Please design the piece that holds a drive motor on the deck of a small tracked robot. Measure up from the deck's top face and inward from the deck's side edge.

- A side plate stands flush with that edge and bears on your outer face. The gearbox bears on your inner face.
- Gearbox: 37 diameter, axis 25.5 up; six M3 threads on a 31 circle, one level with the axis; a 12 mm boss 7 above the axis passes through you. Its screws come through the side plate.
- Deck: four M3 clearance holes, 9.5 and 32 inward, 13.5 either side of the motor's axis. A cable opening begins 47 inward.
- At stall the motor gives 0.65 N m, and the track pulls 27 N along the robot, 40 outside the edge and 32.5 up.

Dry indoor use. Two a robot, 4,000 a year.

The gearbox face must stand square to the deck with the motor hanging inward, so an L does the job: a foot under the motor and an upright behind the side plate. One bend in laser-cut 1.9 mm 5052-H32 makes it, with no tooling. It is anodised.

The track's pull bends the upright in its own plane, where it is 39 wide. With the motor's torque that is 27 x 32.5 + 650 = 1,530 N mm on 480 mm³, or about 3 MPa. The pull acts 41 outside the middle of the sheet, so it twists the upright too, with 27 x 41 = 1,110 N mm. On 39 x 1.9² / 3 = 47 mm³ that is about 24 MPa of shear, even with no help from the side plate. This is the larger stress, and well below the 110 MPa or so at which the sheet yields in shear. The pull also twists the foot about the middle of its four screws, 61 mm away, with 27 x 61 = 1,650 N mm. The screws, 17.6 mm from that middle, share it at 23 N each.

The 39 width backs the whole 37 mm gearbox with 1 mm to spare a side, and the top is rounded to the same width. The foot reaches 39.5 inward, past the second screw row and short of the cable opening. The gearbox hangs 7 above the deck, which leaves room for pan heads on the foot. The boss hole is 12.4.

The model, in CadQuery:

```python
"""Motor bracket. The upright's outer face is x = 0."""

from math import cos, radians, sin
import cadquery as cq

SHEET = 1.9  # the stock gauge nearest 2 mm
M3_HOLE = 3.4
PLAY = 0.1
MOTOR_Z = 88
SHAFT_OFF = 7
MOTOR_PCD = 31
BOSS_D = 12
DECK_Z = 62.5
DECK_HALF = 71
BRACKET_W, BRACKET_INNER, BRACKET_SCREW_XS, BRACKET_SCREW_PITCH = 39, 31.5, (39, 61.5), 27
SIDES = (1, -1)


def polar(radius, angle):
    return radius * cos(radians(angle)), radius * sin(radians(angle))


def bend(x, y0, y1, side, t=SHEET):
    """The quarter round, inside radius t, from a base on z = 0 up to a flange whose outer face is at x."""
    outer, inner = polar(2 * t, -45), polar(t, -45)
    return (
        cq.Workplane("XZ", origin=(x - side * 2 * t, y1, 2 * t))
        .moveTo(0, -2 * t)
        .threePointArc((side * outer[0], outer[1]), (side * 2 * t, 0))
        .lineTo(side * t, 0)
        .threePointArc((side * inner[0], inner[1]), (0, -t))
        .close()
        .extrude(y1 - y0)
    )


MOTOR_HOLES = [polar(MOTOR_PCD / 2, 60 * k) for k in range(6)]

height = MOTOR_Z - DECK_Z

foot = (
    cq.Workplane("XY", origin=(BRACKET_INNER - DECK_HALF, 0, 0))
    .box(DECK_HALF - BRACKET_INNER - 2 * SHEET, BRACKET_W, SHEET, centered=(False, True, False))
    .edges("|Z and <X")
    .fillet(3)
    .faces(">Z")
    .workplane(origin=(0, 0, 0))
    .pushPoints([(x - DECK_HALF, s * BRACKET_SCREW_PITCH / 2) for x in BRACKET_SCREW_XS for s in SIDES])
    .hole(M3_HOLE)
)

upright = (
    cq.Workplane("YZ", origin=(0, 0, height))
    .moveTo(-BRACKET_W / 2, 2 * SHEET - height)
    .lineTo(BRACKET_W / 2, 2 * SHEET - height)
    .lineTo(BRACKET_W / 2, 0)
    .threePointArc((0, BRACKET_W / 2), (-BRACKET_W / 2, 0))
    .close()
    .pushPoints(MOTOR_HOLES)
    .circle(M3_HOLE / 2)
    .pushPoints([(0, SHAFT_OFF)])
    .circle(BOSS_D / 2 + 2 * PLAY)
    .extrude(-SHEET)
)

result = foot.union(bend(0, -BRACKET_W / 2, BRACKET_W / 2, 1)).union(upright)
```
